The saddle joins a slide's ball nut and four guide blocks to the table above; 800 a year are needed. With x across, y along from the carriage's middle and z up from the machine bed, the blocks (44 x 78.8 mm, four M5 on 32 x 32, grease port in mid-top) sit at x ±46, y ±41 with tops at z 48; the nut (body 36 x 45, flange to the front, four M6 on a 47 circle, grease port in its seat at x 21, z 51) runs at z 41; and the table seats at z 80 on six M6 at x ±30, y 0 and ±36, with 10 mm dowels at (-15, 52) and (15, -52) and grease outlets at (21, -32) and (±30, ±46). Each block sees 4.9 kN, air must pass lengthwise, 20 mm buffers at x ±25, z 78 stop it at y ±64, and a bearing nose 46 wide and 64 high enters from the rear to y 48.5, with a bearing cap 42 wide and 62 high ahead of it to y 43.

Nearly all the shape is one cross-section, so a 6063-T6 profile is cut to length and milled where it fits something. The blocks' seats come first and are the datum for the nut's bore and the table's seat. Only the left blocks bear on a shoulder; the right ones have 0.3 mm, so the two rails don't fight.

Wings 11 mm thick carry the blocks. At the shorter rear wing 4.9 kN acts 8 mm outside the neck: 39 N m on 49 x 11 mm is 40 MPa. The inner block screws sit in deep counterbores, so they are as long as the outer ones.

The nut's bore is 36.2 mm, so the nut can centre itself on the screw before it is tightened. Its boss runs forward under the buffers, which meet the neck's end. The rear is hollowed from y 39 to pass over the nose with 1 mm at the sides and top. A 10 mm vent runs above the nut, and drilled ways and shallow grooves bring grease to the ports.

The model, in CadQuery:

```python
"""Saddle."""

import math
import cadquery as cq

SIDES = (-1, 1)
DRILL_POINT = 140
REAM_STOCK = 0.2
MOUTH = 0.3  # chamfer of tapped and reamed holes
LEAD_IN = 0.5  # chamfer of bores, spigots and shaft ends
STOCK = 0.5  # left on an extrusion where it is milled
AXIS_Z = 41
RAIL_X = 46
SEAT_Z = 20
BLOCK_W = 44
BLOCK_H = 28
BLOCK_PATTERN = 32
BLOCK_Y = 41
BLOCK_TOP = SEAT_Z + BLOCK_H
NUT_D = 36
NUT_CIRCLE = 47
NUT_PLAY = 0.2  # the nut centres itself on the screw before its flange is tightened
NUT_PORT_X = 21
NUT_PORT_Z = 10
NOSE_X = 23
NOSE_Z = 64
SADDLE_Y, NECK_X, NECK_TOP, WING_T, SADDLE_KEEL_X, SADDLE_KEEL_Z = (-82, 64), 38, 80, 11, 23, 18
WING_X = RAIL_X + BLOCK_W / 2
DATUM_X = (-(RAIL_X - BLOCK_W / 2), RAIL_X - BLOCK_W / 2 - 0.3)  # only the left blocks bear on a shoulder
CORE_D, NUT_BORE_L, VENT_D, VENT_Z = 34, 48, 10, 72.5
NUT_BOSS_Z = 64  # the nut's boss passes under the front buffers; saddle and table meet all four with the ends of their necks
RELIEF_X, RELIEF_Y, RELIEF_Z, RELIEF_R = NOSE_X + 1, 39, NOSE_Z + 1, 8.5  # the saddle's rear end passes over the bearing cap and the housing's nose
PAD_L = 128
TABLE_SCREW_X, TABLE_SCREW_Y, TABLE_DOWEL_X, TABLE_DOWEL_Y = 30, 36, 15, 52  # the dowels carry the yaw moment, and sit deeper in the saddle
GALLERY_D = 4
SEAT_GROOVE_W = 6
GROOVE_DEPTH = 1.5
DROP_X = 30
DROP_Y = 46
NUT_DROP_Y = -32
NUT_WAY_D = 4.5
SADDLE_GROOVES = [[(side * DROP_X, end * DROP_Y), (side * RAIL_X, end * BLOCK_Y)] for side in SIDES for end in SIDES]


def square(width, centre_z=AXIS_Z):
    """Four places (x, z) on a square about the screw's axis."""
    return [(a * width / 2, centre_z + b * width / 2) for a, b in ((-1, -1), (1, -1), (1, 1), (-1, 1))]


def rows(x, ys):
    """Two rows of places, at -x and +x: up the one and down the other."""
    return [(-x, y) for y in ys] + [(x, y) for y in reversed(ys)]


BLOCK_SCREW_Y = [a * BLOCK_Y + b * BLOCK_PATTERN / 2 for a in SIDES for b in SIDES]
SADDLE_INNER_BORES = rows(RAIL_X - BLOCK_PATTERN / 2, BLOCK_SCREW_Y)
SADDLE_OUTER_BORES = rows(RAIL_X + BLOCK_PATTERN / 2, BLOCK_SCREW_Y)
SADDLE_TABLE_TAPS = rows(TABLE_SCREW_X, [-TABLE_SCREW_Y, 0, TABLE_SCREW_Y])
SADDLE_DOWELS = [(s * TABLE_DOWEL_X, -s * TABLE_DOWEL_Y) for s in SIDES]
SADDLE_NUT_TAPS = square(NUT_CIRCLE / math.sqrt(2))
SADDLE_BLOCK_DROPS = rows(DROP_X, [-DROP_Y, DROP_Y])
SADDLE_NUT_DROP = [(NUT_PORT_X, NUT_DROP_Y)]
SADDLE_NUT_WAY = [(NUT_PORT_X, AXIS_Z + NUT_PORT_Z)]


def flipped(corners):
    return [(-x, *rest) for x, *rest in reversed(corners)]


def both(half):
    """A symmetric outline from its right half."""
    return half + flipped(half)


SADDLE_SECTION = both([(SADDLE_KEEL_X, SADDLE_KEEL_Z, 2), (SADDLE_KEEL_X, BLOCK_TOP - 5.5), (-DATUM_X[0] + STOCK, BLOCK_TOP - 4), (-DATUM_X[0] + STOCK, BLOCK_TOP - STOCK),
                       (WING_X, BLOCK_TOP - STOCK), (WING_X, BLOCK_TOP + WING_T, 1), (NECK_X, BLOCK_TOP + WING_T, 4), (NECK_X, NECK_TOP + STOCK, 1.5)])


def turned(corners):
    """A solid of revolution about z, from corners (radius, z)."""
    return cq.Workplane("XZ").polyline(corners).close().revolve(360, (0, 0, 0), (0, 1, 0))


def drilled(d, depth):
    """A blind hole with the drill's point; its mouth is at z = 0."""
    r = d / 2
    return turned([(0, 0), (r, 0), (r, -depth), (0, -depth - r / math.tan(math.radians(DRILL_POINT / 2)))])


def finished(d, depth, core_d, core_depth):
    """A drilled hole, tapped or reamed to d over depth; its mouth is at z = 0."""
    r = d / 2
    mouth = turned([(0, 0), (r + MOUTH, 0), (r, -MOUTH), (r, -depth), (0, -depth)])
    return drilled(core_d, core_depth).union(mouth)


def tapped(d, pitch, thread, depth):
    """A tapped hole, from the depth of the thread and of the drilled hole."""
    return finished(d, thread, round(d - pitch, 1), depth)


def reamed(d, ream_depth, depth):
    """A reamed hole, from the depth of the reamed and of the drilled hole."""
    return finished(d, ream_depth, d - REAM_STOCK, depth)


def placed(tool, face, points):
    """Copies of a tool at points of a face, with their mouths in the face."""
    shape = tool.val()
    return face.pushPoints(points).eachpoint(lambda loc: shape.moved(loc), True)


def block(xs, ys, zs):
    """A box between the given coordinates."""
    size = [abs(b - a) for a, b in (xs, ys, zs)]
    return cq.Workplane("XY").box(*size).translate(tuple((a + b) / 2 for a, b in (xs, ys, zs)))


front, rear = SADDLE_Y
front_face = cq.Workplane("XZ", origin=(0, front, 0))
neck_face = cq.Workplane("XY", origin=(0, 0, NECK_TOP))
wing_face = cq.Workplane("XY", origin=(0, 0, BLOCK_TOP + WING_T))

saddle = (
    cq.Workplane("XZ", origin=(0, front, 0))
    .polyline([c[:2] for c in SADDLE_SECTION])
    .close()
    .extrude(-(rear - front))
)
for x, z, radius in (c for c in SADDLE_SECTION if len(c) == 3):
    saddle = saddle.edges(cq.selectors.NearestToPointSelector((x, (front + rear) / 2, z))).fillet(radius)
saddle = saddle.copyWorkplane(front_face).pushPoints([(0, AXIS_Z)]).hole(CORE_D)
saddle = saddle.copyWorkplane(front_face).pushPoints([(0, VENT_Z)]).hole(VENT_D)

# milled: the table's seat, and the blocks' seats with their shoulders, whose lower edges are bevelled as a lead-in
saddle = saddle.cut(block((-NECK_X, NECK_X), SADDLE_Y, (NECK_TOP, NECK_TOP + STOCK)))
for side, datum in zip(SIDES, DATUM_X):
    saddle = saddle.cut(block((datum, side * WING_X), SADDLE_Y, (SADDLE_KEEL_Z, BLOCK_TOP)))

# room for the front buffers, and for the bearing cap and the housing's nose
relief = block((-RELIEF_X, RELIEF_X), (RELIEF_Y, rear + RELIEF_R), (BLOCK_TOP, RELIEF_Z)).edges("|Z and <Y").fillet(RELIEF_R)
saddle = (
    saddle.cut(block((-NECK_X, NECK_X), (front, -PAD_L / 2), (NUT_BOSS_Z, NECK_TOP)))
    .cut(block((-WING_X, WING_X), (RELIEF_Y, rear), (SADDLE_KEEL_Z, BLOCK_TOP)))
    .cut(relief)
)

# ball nut 2010: body 36, four M6 on 47
nut_r = (NUT_D + NUT_PLAY) / 2
nut_bore = turned([(0, 0), (nut_r + LEAD_IN, 0), (nut_r, -LEAD_IN), (nut_r, -NUT_BORE_L), (0, -NUT_BORE_L)])
saddle = saddle.cut(placed(nut_bore, front_face, [(0, AXIS_Z)]))

saddle = saddle.copyWorkplane(neck_face).pushPoints(SADDLE_INNER_BORES).cboreHole(5.5, 9.5, NECK_TOP - BLOCK_TOP - WING_T)
saddle = saddle.copyWorkplane(wing_face).pushPoints(SADDLE_OUTER_BORES).hole(5.5)
saddle = (
    saddle.cut(placed(tapped(6, 1, 16, 19), neck_face, SADDLE_TABLE_TAPS))
    .cut(placed(reamed(10, 14, 16), neck_face, SADDLE_DOWELS))
    .cut(placed(tapped(6, 1, 12, 15), front_face, SADDLE_NUT_TAPS))
)
saddle = saddle.copyWorkplane(neck_face).pushPoints(SADDLE_BLOCK_DROPS).hole(GALLERY_D)
saddle = (
    saddle.cut(placed(drilled(GALLERY_D, NECK_TOP - AXIS_Z - NUT_PORT_Z), neck_face, SADDLE_NUT_DROP))
    .cut(placed(drilled(NUT_WAY_D, NUT_DROP_Y + 1 - front), front_face, SADDLE_NUT_WAY))
)

# grease grooves in the blocks' seats
for (ax, ay), (bx, by) in SADDLE_GROOVES:
    groove = (
        cq.Workplane("XY", origin=((ax + bx) / 2, (ay + by) / 2, BLOCK_TOP))
        .slot2D(math.hypot(bx - ax, by - ay) + SEAT_GROOVE_W, SEAT_GROOVE_W, math.degrees(math.atan2(by - ay, bx - ax)))
        .extrude(GROOVE_DEPTH)
    )
    saddle = saddle.cut(groove)

result = saddle
```
